Two ball bearings share one housing bore and need to be held apart at their outer rings. They carry the rotor of a walking robot.

- Housing bore: 29.98 mm. From the ledge under the lower bearing to the lip over the upper one it is 23.5 mm.
- Bearings: 17 x 30 x 7 mm, shielded. The ring between them may touch the outer rings only, outside 27 mm.
- Inside it turns a sleeve of 20.5 mm.
- It passes on the force that pushes the bearings home. In use it sees only small axial loads.
- It must drop into the bore by hand.
- One a year.

The length follows from the stack: 23.5 less two 7 mm bearings leaves 9.5 mm. It is parted off and then faced to that length, since an error here would leave the bearings loose or keep them from seating.

The outside is 29.9 mm, 0.08 mm under the bore, so the ring slides in where the bearings have to be pressed. The 27 mm bore keeps it off the shields and 3.25 mm clear of the turning sleeve.

The 1.45 mm wall still gives about 130 mm² of end face, and about 102 mm² at the chamfered end, ample for pushing the bearings in. Aluminium 6061 turns quickly and expands with an aluminium housing. One outer edge has a 0.3 mm chamfer to start it in the bore.

CAD program (CadQuery, mm):

```python
"""Outer spacer."""

import cadquery as cq

EASE = 0.3  # chamfer on small pieces
ROTOR_BEARING = (17, 30, 7)  # 6903
DRUM_BORE_L = 23.5
LIP_D = 27  # abutment of the outer rings
SPACER_L = DRUM_BORE_L - 2 * ROTOR_BEARING[2]
OUTER_SPACER = (29.9, LIP_D)  # outside, bore


def spacer(outside, bore):
    return (
        cq.Workplane("XY")
        .circle(outside / 2)
        .extrude(SPACER_L)
        .faces(">Z")
        .edges()
        .chamfer(EASE)
        .faces(">Z")
        .workplane()
        .hole(bore)
    )


result = spacer(*OUTER_SPACER)
```
